A walking robot's plastic foot needs grip at the heel. Positions are behind the ankle axis, in mm.

- The foot is ABS, 72 wide. Its sole is flat back to 33, then rises at 26.6 degrees to a tip at 42, 4.5 above the sole. The corner is rounded to a radius of 6.
- An opening in the sole ends at 22 and must stay free.
- The toe already has rubber 1 mm thick, and the foot must stand level.
- The heel may land first, with the foot tilted, and can carry the robot's whole weight of 24.5 N.
- The floor is dry, smooth and indoors.
- Worn pieces are replaced by hand.

Each robot has two feet; four pieces are needed a year.

Grip on a smooth, dry floor calls for soft natural rubber. The toe's rubber fixes the thickness at 1 mm. Four pieces a year don't pay for a mould, so each is cut from sheet and stuck on with contact glue, which holds on ABS and lets a worn tread be peeled off.

The tread covers the foot's full 72 mm. It begins at 24, 2 mm behind the opening, and goes 7.5 mm up the slope from the corner, so a heel that lands tilted still meets rubber. It stops short of the tip, where its edge would catch.

Sheet this thin bends round the rounded corner by hand, and the glue holds it there. Standing on the heel's flat part, 7.6 mm long, it sees only 24.5 / (7.6 × 72) = 0.045 MPa.

The model, in CadQuery:

```python
"""Heel tread."""

import math
import cadquery as cq


def polar(centre, radius, angle):
    return centre[0] + radius * math.cos(math.radians(angle)), centre[1] + radius * math.sin(math.radians(angle))


TREAD = 1
FOOT_W = 72
FOOT_H = 24
TOE_TIP, TOE_BACK, HEEL_FRONT, HEEL_TIP = -70, -28.5, 23, 42
FOOT_SIDE = [(-61, 0, 12), (33, 0, 6), (HEEL_TIP, 4.5, 1.5), (HEEL_FRONT + 8.5, FOOT_H, 1), (TOE_BACK - 2.5, FOOT_H, 2), (TOE_TIP + 2, 12, 2), (TOE_TIP, 7.5, 3)]
HEEL_TREAD = (24, 7.5)


def tread_line(start, rise, corner, tip):
    """Along the sole to its corner, and up the slope toward the tip: the three points, and the corner's radius."""
    slope = math.degrees(math.atan2(tip[1], tip[0] - corner[0]))
    return [(start, 0), corner[:2], polar(corner, rise, slope)], corner[2]


HEEL_LINE = tread_line(*HEEL_TREAD, FOOT_SIDE[1], FOOT_SIDE[2])


def tread(points, radius):
    """Rubber sheet, stuck on with contact glue; the origin is on the sole's underside, below the ankle axis and midway across the foot, and y runs to the rear."""
    start, corner, end = points
    slope = math.degrees(math.atan2(end[1] - corner[1], end[0] - corner[0]))
    centre = (corner[0] - radius * math.tan(math.radians(slope / 2)), radius)
    outer = radius + TREAD
    return (
        cq.Workplane("YZ")
        .moveTo(*start)
        .lineTo(centre[0], 0)
        .threePointArc(polar(centre, radius, slope / 2 - 90), polar(centre, radius, slope - 90))
        .lineTo(*end)
        .lineTo(*polar(end, TREAD, slope - 90))
        .lineTo(*polar(centre, outer, slope - 90))
        .threePointArc(polar(centre, outer, slope / 2 - 90), (centre[0], -TREAD))
        .lineTo(start[0], -TREAD)
        .close()
        .extrude(FOOT_W / 2, both=True)
    )


result = tread(*HEEL_LINE)
```
